Hold a robot's battery down in its tray so that it neither lifts over floor joints nor slides lengthwise when the robot turns or is knocked from the side. The battery weighs 17 kg, is 390 mm long and 160 high, and a 6 mm strip of soft foam goes along its top. On the plane of its underside, two M6 screws go down on its long centreline, 214 mm to either side of its middle. Each end face has a 36 mm wide socket centred 44 mm to one side of that line, which must stay free for its plug. The robots are built at 2,000 a year, and the battery has to come out for service.

Two screws on the centreline suggest a single band over the top and down both ends. I make it from 2 mm galvanised sheet with four bends, so two screws release the battery.

The sockets begin 26 mm from the centreline. A band 40 wide ends at 20 and leaves 6 mm to each of them.

Inside, the band is 391 long, half a millimetre clear at each end of the battery, so its uprights also stop lengthwise sliding. It is 164 high inside and squeezes the 6 mm foam to 4 beside the uprights. Toward the middle it squeezes less, because the thin top bows up by 2 mm under only some 40 N spread along it, as the uprights bend with it. The squeeze near the ends keeps the battery pressed down, and the foam takes up differences in its height, while the feet still sit flat under their screws. The feet reach 11 mm past the screws and have 6.6 mm holes.

CAD program (CadQuery, mm):

```python
"""Battery strap."""

import cadquery as cq

BATTERY = (140, 390, 160)
STRAP_W = 40
STRAP_Y = 214
STRAP_GAP = 4
SHEET = 2
SIDES = (-1, 1)
PASS = {3: 3.4, 4: 4.5, 5: 5.5, 6: 6.6, 8: 9, 10: 11}  # ISO 273, medium


def both_sides(half):
    return half + [(-y, z) for y, z in half[::-1]]


END = STRAP_Y + 11
INSIDE = BATTERY[1] / 2 + 0.5
OUTSIDE = INSIDE + SHEET
UNDER = BATTERY[2] + STRAP_GAP
TOP = UNDER + SHEET

lower = both_sides([(-END, 0), (-INSIDE, 0), (-INSIDE, UNDER)])
upper = both_sides([(-END, SHEET), (-OUTSIDE, SHEET), (-OUTSIDE, TOP)])

strap = cq.Workplane("YZ").polyline(lower + upper[::-1]).close().extrude(STRAP_W / 2, both=True)

# Sheet bent to an inside radius of its thickness
strap = (
    strap.edges("|X")
    .filter(lambda e: abs(e.Center().y) < STRAP_Y and 0.01 < e.Center().z < TOP - 0.01)
    .fillet(SHEET)
)
strap = (
    strap.edges("|X")
    .filter(lambda e: abs(e.Center().y) < STRAP_Y and not 0.01 < e.Center().z < TOP - 0.01)
    .fillet(2 * SHEET)
)

holes = (
    cq.Workplane("XY")
    .pushPoints([(0, side * STRAP_Y) for side in SIDES])
    .circle(PASS[6] / 2)
    .extrude(SHEET)
)

result = strap.cut(holes)
```
